The cap closes the back of a mains socket's inner shell and carries its terminals. Depths run rearward from its front face; x passes through both poles.

- Fits a collar, 43.5 mm bore and 48 outside, that ends 1.8 deep. Permanent, tight joint.
- Two spring contacts centred at x = ±9.5 stand on feet 16 deep. They are 7 mm wide in x and span 11.3 in y. Their tails, 7 x 0.7 mm, run rearward at x = ±15.7.
- An earth strap, 7.6 x 35.3 x 0.7 mm, lies flush in the front face along y. Its tail, 3.6 mm wide, runs rearward at x = 0.65.
- The tails end in open hooks, 4 x 9.1 mm and 3.4 x 5.3 mm, that must pass through. Posts from the front then plug the holes.
- Crimps end 25 deep, and tools reach them along y. Three 2.3 mm cores run on to the cord at 41 and must stay apart, clear of the outer surface, which lies at y = ±12.5 from 13 to 33 deep and narrows to ±9.3 at 41.
- Soft plastic is later moulded round it at 20 MPa.
- 100,000 a year.

The melt decides the material and the walls: PBT with 30 % glass, in a flame-retardant V-0 grade because it holds live terminals, injection moulded and ultrasonically welded into the collar. The lid's front step overlaps the bore by 0.4 mm all round, which a shear joint of this size needs; a step that just fills the bore leaves nothing to weld. A 0.5 mm lead-in, 0.1 mm smaller than the bore all round, centres the lid first, and the step behind it melts over the last 1.2 mm of the way in. The lid is 3.2 mm thick. Its back carries a box with a 3.6 mm floor, outer walls of about 3 mm and rounded corners, and seven ribs 5 mm high brace the lid round it.

Inside are three cells, parted by walls 1.9 mm thick at the foot. Each outer cell takes one contact, and the earth tail runs down the middle one. The strap has a bed 0.7 mm deep, so it ends flush. The tail holes are as large as the open hooks and widen towards the front, which guides the posts that plug them.

Four blades, 2.1 mm thick at the foot and 1.7 to 1.8 mm at the end, stand on the back. They part the crimps but run along y, so the tools can get in between. Their forked ends hold the cores in the middle of the soft plastic. Under each contact tail's bend the floor's edge is rounded, and the cut above it has a square corner, so that the edge lies open to the front. A cut that follows the bend's outside leaves a sliver of the cells' floor over it, 0.2 x 0.2 mm and 7 mm long, at x = ±15.1 to ±15.3, which does not draw and keeps the contacts from seating. The whole cap draws straight out of a two-plate mould.

CAD program (FreeCAD, mm):

```python
"""Rear cap. z = 0 is the socket's mouth, 29.35 mm in front of the cap's front face, and rearward is -z."""

from math import cos, degrees, radians, tan
import FreeCAD as App
import Part
from FreeCAD import Vector

draft = 0.6
slope = tan(radians(draft))
wall, thin_wall, root_r = 1.5, 1.2, 0.5
well_depth = 17.5
hole_pitch = 19
shutter_h = 5.5
rock_room = 1.5
head_room = 1.15
frame_h, plate_t, lid_t, seam_l = rock_room + shutter_h + head_room, 2.5, 3.2, 1.8
under_floor = -well_depth - thin_wall
plate_z = under_floor - frame_h
lid_z = plate_z - plate_t
collar_r = 21.6
collar_out = 24
collar_z = lid_z - seam_l
overlap, lead_l, lead_play = 0.4, 0.5, 0.1  # the step melts into the collar's bore, behind a lead-in that enters freely
sheet, contact_r, neck_r, strap_r = 0.7, 1.4, 2.1, 1  # strip and inner bend radii; the contact's neck is bent along the grain
leaf_rise = 15.8
flare_room = 2.4
arm_y = 17.3
bed_w = 8.3
contact_tail_w, strap_tail_w = 7, 3.6  # the contacts' tails carry the load, the strap's only a fault's current
hook_l, contact_reach, strap_reach = 4.7, 6.2, 0.65
contact_z = plate_z - flare_room - leaf_rise
box_w, box_l, box_r, box_floor, cell_l, cell_z = 44.8, 19, 4, 3.6, 12.2, contact_z - sheet / 2
box_z, gate_y = cell_z - box_floor, collar_out - 0.2  # a flat on the rim keeps the gate's stub clear of the welding nest
cells = [(-19.5, -5.8), (-3.9, 3.9), (5.8, 19.5)]  # from and to in x
gusset_t, gusset_h, gussets = 2.4, 5, [(-17.5, 13), (-12.3, 17), (-3.8, 20), (0.8, 20), (5.5, 19.5), (12.3, 17), (17.5, 13)]  # x and reach in y
blade_w, comb_l, blades = 18.6, 4.5, [(-12.3, -61, 8.4), (-3.8, -66.5, 5.4), (5.5, -66, 5.4), (12.3, -61, 8.4)]  # x, end in z and fork's width


def polygon(points):
    return Part.makePolygon(points + points[:1])


def rectangle(width, length, x, y, z):
    return polygon([
        Vector(x - width / 2, y - length / 2, z),
        Vector(x + width / 2, y - length / 2, z),
        Vector(x + width / 2, y + length / 2, z),
        Vector(x - width / 2, y + length / 2, z),
    ])


def prism(width, length, x, y, start, end, taper=slope):
    """A drafted block between two heights that has this size at its start; a negative taper widens it."""
    growth = -2 * taper * abs(end - start)
    return Part.makeLoft(
        [rectangle(width, length, x, y, start), rectangle(width + growth, length + growth, x, y, end)],
        True,
        True,
    )


def rounded(width, length, radius, x, start, end, taper=slope):
    """A drafted block like a prism, with conical corners that have this radius at its start."""
    height = abs(end - start)
    end_r = radius - taper * height
    flat_x, flat_y = width / 2 - radius, length / 2 - radius
    across = polygon([
        Vector(-flat_x - radius, -flat_y, start),
        Vector(flat_x + radius, -flat_y, start),
        Vector(flat_x + end_r, -flat_y, end),
        Vector(-flat_x - end_r, -flat_y, end),
    ])
    along = polygon([
        Vector(-flat_x, -flat_y - radius, start),
        Vector(-flat_x, flat_y + radius, start),
        Vector(-flat_x, flat_y + end_r, end),
        Vector(-flat_x, -flat_y - end_r, end),
    ])
    block = Part.Face(across).extrude(Vector(0, 2 * flat_y, 0))
    parts = [Part.Face(along).extrude(Vector(2 * flat_x, 0, 0))]
    low_r, high_r = (radius, end_r) if start < end else (end_r, radius)
    for angle, side_x, side_y in [(0, 1, 1), (90, -1, 1), (180, -1, -1), (270, 1, -1)]:
        centre = Vector(side_x * flat_x, side_y * flat_y, min(start, end))
        corner = Part.makeCone(low_r, high_r, height, centre, Vector(0, 0, 1), 90)
        parts.append(corner.rotated(centre, Vector(0, 0, 1), angle))
    return block.multiFuse(parts).removeSplitter().translated(Vector(x, 0, 0))


def hook_angle(radius):
    return degrees(hook_l / (radius + sheet / 2))


def bare_tail():
    """Room for the bend of a contact's tail, with a square outer corner, so that the bend drops in from the front."""
    half, bend = sheet / 2, neck_r + sheet / 2
    y = -contact_tail_w / 2
    bend_start = Vector(contact_reach - half, y, -bend)
    bend_middle = Vector(contact_reach - bend + neck_r * cos(radians(45)), y, -bend + neck_r * cos(radians(45)))
    bend_end = Vector(contact_reach - bend, y, -half)
    outline = Part.makePolygon([
        bend_end,
        Vector(-wall, y, -half),
        Vector(-wall, y, half),
        Vector(contact_reach + half, y, half),
        Vector(contact_reach + half, y, -box_floor),
        Vector(contact_reach - half, y, -box_floor),
        bend_start,
    ])
    arc = Part.Arc(bend_start, bend_middle, bend_end).toShape()
    face = Part.Face(Part.Wire(outline.Edges + [arc]))
    return face.extrude(Vector(0, contact_tail_w, 0)).translated(Vector(hole_pitch / 2, 0, contact_z))


def tail_hole(x, tail_w, reach, hook_r):
    """It lets the open hook through the cap's floor and tapers from the lid down; the tail then lies in one corner."""
    width = (hook_r + sheet) * (1 - cos(radians(min(hook_angle(hook_r), 180)))) + 0.1
    length = tail_w + hook_r + sheet + 0.1
    return prism(width, length, x + reach + (width - sheet) / 2, (length - tail_w) / 2, box_z, lid_z, -slope)


def cap_outside():
    """A lid with a box for the contacts. Its ribs core the grip's PVC out, and leave the crimping tools a way in along y."""
    back = lid_z - lid_t
    bore_r = collar_r + slope * (under_floor - collar_z)
    step_z = lid_z - lead_l - lead_play - overlap  # the step rises from the lead-in at 45 degrees
    profile = polygon([
        Vector(0, 0, lid_z),
        Vector(0, bore_r - lead_play - slope * lead_l, lid_z),
        Vector(0, bore_r - lead_play, lid_z - lead_l),
        Vector(0, bore_r + overlap - slope * (step_z - collar_z), step_z),
        Vector(0, bore_r + overlap, collar_z),
        Vector(0, collar_out, collar_z),
        Vector(0, collar_out - slope * (collar_z - back), back),
        Vector(0, 0, back),
    ])
    cap = Part.Face(profile).revolve(Vector(0, 0, 0), Vector(0, 0, 1), 360)
    cap = cap.fuse(rounded(box_w, box_l, box_r, 0, back, box_z)).removeSplitter()
    root = [
        edge
        for edge in cap.Edges
        if edge.BoundBox.ZMin > back - 0.1 and edge.BoundBox.ZMax < back + 0.1 and edge.BoundBox.XLength < box_w
    ]
    cap = cap.makeFillet(root_r, root)
    for x, reach in gussets:
        cap = cap.fuse(prism(gusset_t, 2 * reach, x, 0, back, back - gusset_h))
    for x, end_z, comb_w in blades:  # they part the crimps, and their forked ends keep the cores in the middle of the PVC
        cap = cap.fuse(prism(gusset_t, blade_w, x, 0, back, end_z))
        cap = cap.cut(prism(2 * gusset_t, comb_w, x, 0, end_z + comb_l, end_z, -slope))
    return cap.removeSplitter()


def cap_rooms():
    """Three cells, the strap's bed, and the tails' holes with an edge rounded to their bends."""
    bed_l = 2 * (arm_y + sheet)
    rooms = Part.makeBox(bed_w, bed_l, sheet, Vector(-bed_w / 2, -bed_l / 2, lid_z - sheet))
    for start, end in cells:
        rooms = rooms.fuse(rounded(end - start, cell_l, root_r, (start + end) / 2, cell_z, lid_z, -slope))
    for room in (tail_hole(hole_pitch / 2, contact_tail_w, contact_reach, contact_r), bare_tail()):
        rooms = rooms.fuse(room).fuse(room.rotated(Vector(0, 0, 0), Vector(0, 0, 1), 180))
    return rooms.fuse(tail_hole(0, strap_tail_w, strap_reach, strap_r)).removeSplitter()


gate_flat = Part.makeBox(
    2 * collar_out, 1, 2 * lid_t, Vector(-collar_out, gate_y, collar_z - lid_t)
).rotated(Vector(0, gate_y, collar_z), Vector(1, 0, 0), -draft)

result = cap_outside().cut(cap_rooms()).cut(gate_flat).removeSplitter()
Part.show(result)
```
